Design the small gear that turns a forklift's drive unit.

- It meshes with a ring gear of 95 teeth, module 3, 20° pressure angle, at 171 mm centre distance.
- The ring's teeth are 25 mm wide. They begin 3 mm below the shoulder of the servo's shaft.
- Shaft: 22 mm across and 28 mm long below a 30 mm shoulder, with a 6 mm key 24 mm long.
- A 30 mm washer and a screw in the shaft's end must clamp the gear against the shoulder.
- Peak steering torque at the ring gear: 600 N m, both ways, with frequent reversals.
- Grease under a sheet guard; 300 a year.

Centre distance settles the tooth count: 2 × 171 / 3 − 95 = 19. That is a 5:1 step, and 19 teeth need no undercut.

At the ring's pitch radius of 142.5 mm, 600 N m makes 4.2 kN on the teeth. Over 25 mm of contact and with a form factor of about 0.31, the root stress is 4,200 / (25 × 3 × 0.31) = 180 MPa. The small gear's teeth meet five times as often as the ring's, so I use 16MnCr5, turned, hobbed and case-hardened. Teeth are thinned by 0.15 mm for backlash.

It is 29 mm long: 1 mm more than the shaft's seat, so the washer presses on the gear, and enough to cover the ring's teeth at both ends. The keyway is 6 mm wide and 2.8 deep, with over 10 mm of steel left to the tooth roots.

CAD program (CadQuery, mm):

```python
"""Steering pinion. The washer presses on its lower face, z = 0; the shaft's shoulder meets its upper face, z = 29."""

from math import acos, cos, degrees, pi, radians, sin, tan
import cadquery as cq

MODULE = 3
PINION_TEETH = 19
BACKLASH = 0.15
PINION_H = 29
PINION_BORE = 22


def polar(r, angle):
    return r * cos(radians(angle)), r * sin(radians(angle))


def teeth(plane, count):
    """Involute spur teeth, 20 degrees, the first on the x axis."""
    pitch = MODULE * count / 2
    base, root, tip = pitch * cos(radians(20)), pitch - 1.25 * MODULE, pitch + MODULE
    involute = lambda r: tan(acos(base / r)) - acos(base / r)
    half = lambda r: degrees((pi * MODULE / 2 - BACKLASH) / (2 * pitch) + involute(pitch) - involute(max(r, base)))
    start = max(root, base)
    middle = (2 * start + tip) / 3
    step = 360 / count
    wheel = cq.Workplane(plane).moveTo(*polar(root, -half(start)))
    for i in range(count):
        a = i * step
        wheel = (
            wheel.lineTo(*polar(start, a - half(start)))
            .threePointArc(polar(middle, a - half(middle)), polar(tip, a - half(tip)))
            .threePointArc(polar(tip, a), polar(tip, a + half(tip)))
            .threePointArc(polar(middle, a + half(middle)), polar(start, a + half(start)))
            .lineTo(*polar(root, a + half(start)))
            .threePointArc(polar(root, a + step / 2), polar(root, a + step - half(start)))
        )
    return wheel.close()


pinion = (
    teeth("XY", PINION_TEETH)
    .extrude(PINION_H)
    .faces(">Z")
    .workplane(origin=(0, 0, PINION_H))
    .cskHole(PINION_BORE, PINION_BORE + 1, 90)
)
keyway = cq.Workplane("XY").box(PINION_BORE / 2 + 2.8, 6, PINION_H, centered=(False, True, False))  # keyway DIN 6885

result = pinion.cut(keyway)
```
